Pallets ride on two long contact faces on top of a shuttle's steel deck. These faces take the scuffing and should be replaceable without touching the deck.

Datum: the strip's centre; x outward, y along the lane.

- Flat steel deck land, 4 mm thick, about 200 mm wide and 1,512 mm long.
- Three M8 screws at x = −47, y = 0 and ±521 mm go through strip and deck into a beam, and hold the deck down. No screw may stand proud.
- M4 threads can be put in the deck land wherever needed.
- Pallets 1,000 mm deep may sit 200 mm off centre, 1,200 mm ones 100 mm.
- 7.4 kN on each strip; the vehicle brakes at about 1 m/s².
- Must be easy to see in a dark lane. Height is scarce.
- 400 a year.

The M8 heads set the thickness. A 90° countersink for a flush M8 screw is 4.5 mm deep, so 5 mm is about the least that still leaves a rim under the head.

Pallet ends come no further than 700 mm from the middle, and a length of 1,500 mm supports them with 50 mm to spare. The strip is 122 mm wide. Three boards of 100 mm press on it with only 0.2 MPa, so strength is no issue, and I use aluminium 5052. One strip weighs about 2.5 kg; in steel it would be over 7 kg.

It is laser-cut flat, countersunk and powder coated white for visibility. Besides the three M8 screws, seven M4 screws hold it: two at each end and three along the outer edge, so the strip can't lift where a pallet slides on. Braking needs a friction of only 0.1 between pallet and strip.

CAD program (FreeCAD, mm):

```python
"""Load strip. x = 0 is the shuttle's middle, 409 inward of the strip's centre; z = 0 is the underside, on the deck."""

import FreeCAD as App
import Part
from FreeCAD import Vector

CLEAR = {3: 3.4, 4: 4.5, 5: 5.5, 6: 6.6, 8: 9, 10: 11, 12: 13}
SINK = 2.24  # ISO 10642: head diameter over thread diameter
STRIP_X, STRIP_W, STRIP_L, STRIP_T = 409, 122, 1500, 5
STRIP_ROW, STRIP_MID_Y, STRIP_END_Y = 47, 521, 726
BEAM_SCREWS = [(STRIP_X - STRIP_ROW, k * STRIP_MID_Y) for k in (-1, 0, 1)]
STRIP_SCREWS = [(STRIP_X + STRIP_ROW, k * STRIP_MID_Y) for k in (-1, 0, 1)] + [(STRIP_X + a * STRIP_ROW, b * STRIP_END_Y) for a in (-1, 1) for b in (-1, 1)]


def holes(piece, points, z, d, depth, sink=0):
    """Holes down into the piece, at (x, y) on the level z; sink: a 90 degree countersink."""
    for x, y in points:
        piece = piece.cut(Part.makeCylinder(d / 2, depth, Vector(x, y, z - depth)))
        if sink:
            height = (sink - d) / 2
            piece = piece.cut(Part.makeCone(d / 2, sink / 2, height, Vector(x, y, z - height)))
    return piece


strip = Part.makeBox(STRIP_W, STRIP_L, STRIP_T, Vector(STRIP_X - STRIP_W / 2, -STRIP_L / 2, 0))
strip = strip.makeFillet(5, [e for e in strip.Edges if e.BoundBox.ZLength > STRIP_T / 2])
strip = holes(strip, STRIP_SCREWS, STRIP_T, CLEAR[4], STRIP_T, SINK * 4)
strip = holes(strip, BEAM_SCREWS, STRIP_T, CLEAR[8], STRIP_T, SINK * 8)

result = strip
Part.show(result)
```
